Column holder and sensor hub hang on the right flank of a chromatography instrument's head, in a fume hood, and users shift them along it and up or down; 800 a year. From the tower's front right corner on the bench (x right, y back, z up, mm), the rail lies between x=-7.5 and 0, a side panel at z=284.6 and a bottle tub at z=468, against a deck flange (M4 at y=35, 380, z=319) and a hood flange (y=95, 380, z=458; 100 N down); it ends at y=393, and in front a screen's back leans from y=2, z=331 to y=54, z=468 and bulges to y=27 below that. Holder and hub clamp with drop-in nuts in 60 degree dovetail grooves, 12 mm at the mouth and 5 deep; the hub needs two, 56 mm apart, and the holder bears 18 mm below its groove with 45 N, 74 mm out.

Grooves that run the whole length let holder and hub sit almost anywhere along the rail, and such a section is extruded: 6063-T6, anodised.

There are five grooves at 28 mm pitch, so the hub finds its 56 mm on every second one and the holder has five heights. The load pulls the holder's nut with 45 N x 74 / 18 = 185 N. Behind each groove 2.5 mm of metal remains. Hollows 4.5 mm deep in the back, between the grooves, bring the thick lands down to walls of about 3 mm, which saves weight and helps the metal flow evenly through the die.

No screw head may stand out of the face. The lower ones sit on the floor of the bottom groove, and the top 18 mm of the rail is cut back by 5 mm for the upper ones; a 3.1 mm head then lies 1.9 mm below the face.

The front end is sawn at 21 degrees along the screen, and its lower part is milled back round the bulge.

The part in FreeCAD (millimetres):

```python
"""Side rail."""

import math

import FreeCAD as App
import Part
from FreeCAD import Vector

DEPTH = 393
HEAD_Z = 285
ROOF_Z = 468
M4_CLEAR = 4.5
GROOVE_W, GROOVE_D, GROOVE_PITCH, RAIL_T = 12, 5, 28, 7.5
GROOVES = [319 + GROOVE_PITCH * i for i in range(5)]
HEAD_EDGE = [(28, HEAD_Z), (28, 304), (20, 321), (2.5, 331.5), (55, ROOF_Z)]  # (y, z) behind the screen
M4X8 = {
    "rail low": [(y, GROOVES[0]) for y in (35, 380)],
    "rail top": [(y, 458) for y in (95, 380)],
}


def prism(points, direction):
    """A closed outline of 3D points, extruded along direction."""
    return Part.Face(Part.makePolygon(points + points[:1])).extrude(direction)


def dovetail(middle):
    """Corners (depth, height) of a 60 degree groove, from below."""
    half = [GROOVE_W / 2 + d * math.tan(math.radians(30)) for d in (0, GROOVE_D)]
    return [(0, middle - half[0]), (GROOVE_D, middle - half[1]), (GROOVE_D, middle + half[1]), (0, middle + half[0])]


HEAD_SIDE = [*HEAD_EDGE, (DEPTH, ROOF_Z), (DEPTH, HEAD_Z)]
RAIL_SECTION = [(-RAIL_T, HEAD_Z), (-2, HEAD_Z), (0, HEAD_Z + 7), *[(-d, z) for g in GROOVES for d, z in dovetail(g)],
                (0, 452), (-GROOVE_D, 450), (-GROOVE_D, ROOF_Z), (-RAIL_T, ROOF_Z),
                *[(x, g + GROOVE_PITCH / 2 + z) for g in GROOVES[3::-1] for x, z in ((-RAIL_T, 2.5), (-3, 2.5), (-3, -2.5), (-RAIL_T, -2.5))],
                (-RAIL_T, 307), (-3, 307), (-3, 294), (-RAIL_T, 289)]

rail = prism([Vector(x, 0, z) for x, z in RAIL_SECTION], Vector(0, DEPTH, 0))

# side outline of the head, with the two hollow corners round the screen's bulge rounded
head = prism([Vector(-RAIL_T, y, z) for y, z in HEAD_SIDE], Vector(RAIL_T, 0, 0))
corners = [Vector(-RAIL_T / 2, y, z) for y, z in HEAD_EDGE[1:3]]
head = head.makeFillet(6, [e for e in head.Edges if any(e.CenterOfMass.distanceToPoint(c) < 0.01 for c in corners)])

holes = [Part.makeCylinder(M4_CLEAR / 2, 10, Vector(-GROOVE_D - 5, y, z), Vector(1, 0, 0))
         for places in M4X8.values() for y, z in places]

result = rail.common(head).cut(holes).removeSplitter()
Part.show(result)
```
